An aluminium coupling hub grips a smooth 24 mm motor shaft through a slit cone. Design the piece that closes the cone.

Positions are from the cone's small end, which lies at the motor's mounting face:
- The cone is 28.7 mm across at its small end and widens by 4° a side, up to a flange at 20 mm. The flange is 55 mm across.
- The hub has 0.02 mm of play on the shaft before clamping.
- Four M5 screws on a 41 mm circle come through the flange and end 6.5 mm from the small end. They are tightened to 6 N m.
- Two M5 jack screws on the same circle, 31.5° from the nearest clamping screws, push the piece off again.
- The grip must carry 40 N m without slipping, at 3,000 rpm.
- 3,000 a year.

The screws pull about 24 kN together. On a 4° cone with friction 0.12 that becomes about 125 kN of radial force and some 180 N m of grip, well above 40 N m. The same force tries to burst the ring, so stiffness and strength choose the material: tempered 42CrMo4, turned from bar and tapped.

The ring is 55 mm across, flush with the flange, and 15 mm thick. Through a screw hole 111 mm² of section remains, at a mean stress of about 180 MPa.

The taper matches the cone but is 0.06 mm smaller than the cone at the ring's tightened place, 3 mm from the small end. Drawing it up by 0.4 mm closes the play and starts the squeeze. About 2 mm is left to the flange, so it cannot bottom. The screws engage over 11 mm.

A 4° taper holds itself by friction. The face between the threads is left plain for the jack screws.

The part in CadQuery (millimetres):

```python
"""Clamping ring. z = 0 is its face toward the motor, which lies 3 mm from the cone's small end when tightened; +z points to the flange."""

import math
import cadquery as cq

LEAD_IN = 0.5
HUB_D = 55
JAWS = 4
HUB_CIRCLE = 41
HUB_SCREW_ANGLE = -29
CONE_D = 28.7
CONE_ANGLE = 4
CONE_SQUEEZE = 0.06  # the ring, drawn up by 0.4, takes up the bore's play and then squeezes the collet on the shaft
RING_FROM, RING_T, RING_CHAMFER = 3, 15, 0.8


def tan(angle):
    return math.tan(math.radians(angle))


def cone_r(z):
    return CONE_D / 2 + z * tan(CONE_ANGLE)


RING_OUTSIDE = [(HUB_D / 2 - RING_CHAMFER, RING_T), (HUB_D / 2, RING_T - RING_CHAMFER), (HUB_D / 2, RING_CHAMFER), (HUB_D / 2 - RING_CHAMFER, 0)]
RING_INSIDE = [(cone_r(RING_FROM + z) - CONE_SQUEEZE / 2 + edge, z) for z, edge in ((RING_T, LEAD_IN), (RING_T - LEAD_IN, 0), (0.3, 0), (0, 0.3))]

ring = (
    cq.Workplane("XZ")
    .polyline([*RING_OUTSIDE, *RING_INSIDE[::-1]])
    .close()
    .revolve(360, (0, 0, 0), (0, 1, 0))
    .faces(">Z")
    .workplane(origin=(0, 0, 0))
    .polarArray(HUB_CIRCLE / 2, HUB_SCREW_ANGLE, 360, JAWS)
    .hole(5)
)

result = ring
```
